- Removable lid and cooking plate of a folding tent stove; it also ties the four walls together.
- Datum: centre of its upper face; x to the rear, y sideways, depths downward.
- Walls: a box 450 x 220 outside, its top edges 1 deep.
- Four latches pivot at x ±213.5 on the long sides. Their plates' inner faces are at y ±112. Each lip hooks over the lid in to y ±106.5, from 29 inboard of the pivot to 13 outboard, and swings out past the lid's end.
- Flue collar: bore 71 at x 175.5. Three M4 clinch nuts for 5.4 holes, on a 52 radius round it, at 180° and ±60° from the rear.
- A stiffener is welded underneath.
- The door's top edge is 29 deep.
- Pot of 10 kg (100 N); about 400 °C.
- Yearly need: 2,000.

Walls that hang on hinges need something to hold them square, so the lid is a shallow pan that drops over them. It measures 453 x 223 mm outside, which leaves 0.5 mm of play all round the box and 0.5 mm to the latch plates.

The skirt is 16 mm deep overall. It grips 15 mm of the walls and stays 13 mm above the door.

The material is 1 mm titanium grade 2, laser cut and bent on a brake. The bends' inside radius of 1 mm is half the 2 mm at which such sheet is bend-tested, so they may crack if bent cold; a trial strip has to show that they don't, or the sheet must be bent warm. The corners close to 0.28 mm and stay unwelded. The stiffener spreads the pot's load, and the lid's edges pass it to the walls; whether the plate stays flat at 400 °C has to be tested.

Each corner has a notch of 8 x 5.5 mm, 2.5 mm deep, so a latch's lip can swing past. The notch starts 5 mm outboard of the pivot, so the lip still bears on the lid on both sides of it, and a pull on the lid does not turn the latch.

The flue hole and the three nut holes follow the collar.

CAD program (CadQuery, mm):

```python
"""Cooktop. Built upside down: z points into the stove."""

import cadquery as cq

T, R = 1, 1
SETBACK = T + R  # from an outer face to where its bend begins
RELIEF = 1
GAP = 0.2
PLAY = 0.5
M4_CLINCH_HOLE = 5.4
LENGTH = 450
WIDTH = 220
SKIRT = 16
LATCH_IN = 11.5
LIP_W = 4.5
LATCH_GAP = 2  # a spacer lifts the latch over the skirt
LATCH_OVER, NOTCH_DEPTH = 5, 2.5  # the cooktop's corner is notched under the lip, from so far past the pivot
FLUE_X = 175.5
FLUE_D = 70
BORE = FLUE_D + 2 * PLAY  # a 70 mm foil flue pipe slips in, and springs out against the collar
FLANGE_SCREW_R = 52


def tray(length, width, bottom, radius):
    """A block up to the skirt's rim, its bottom edges rounded."""
    return (
        cq.Workplane("XY", origin=(0, 0, bottom))
        .rect(length, width)
        .extrude(SKIRT - bottom)
        .faces("<Z")
        .edges()
        .fillet(radius)
    )


inner_length, inner_width = LENGTH + 2 * PLAY, WIDTH + 2 * PLAY
top = tray(inner_length + 2 * T, inner_width + 2 * T, 0, SETBACK).cut(
    tray(inner_length, inner_width, T, R)
)

# corners left unwelded
x, y = inner_length / 2 - GAP, inner_width / 2 - GAP
corners = (
    cq.Workplane("XY")
    .rarray(2 * x + SKIRT, 2 * y + SKIRT, 2, 2)
    .rect(SKIRT, SKIRT)
    .extrude(SKIRT)
)
top = top.cut(corners)

flue = (
    cq.Workplane("XY", origin=(FLUE_X, 0, 0))
    .circle(BORE / 2)
    .polarArray(FLANGE_SCREW_R, 180, 360, 3)
    .circle(M4_CLINCH_HOLE / 2)
    .extrude(T)
)
top = top.cut(flue)

x, y = LENGTH / 2 - LATCH_IN + LATCH_OVER, WIDTH / 2 + LATCH_GAP - R - LIP_W - PLAY
notches = (
    cq.Workplane("XY")
    .rarray(2 * x + SKIRT, 2 * y + SKIRT, 2, 2)
    .rect(SKIRT, SKIRT)
    .extrude(NOTCH_DEPTH)
    .edges("|Z")
    .fillet(RELIEF)  # lets the latch's lip swing past the corner
)
top = top.cut(notches)

result = top
```
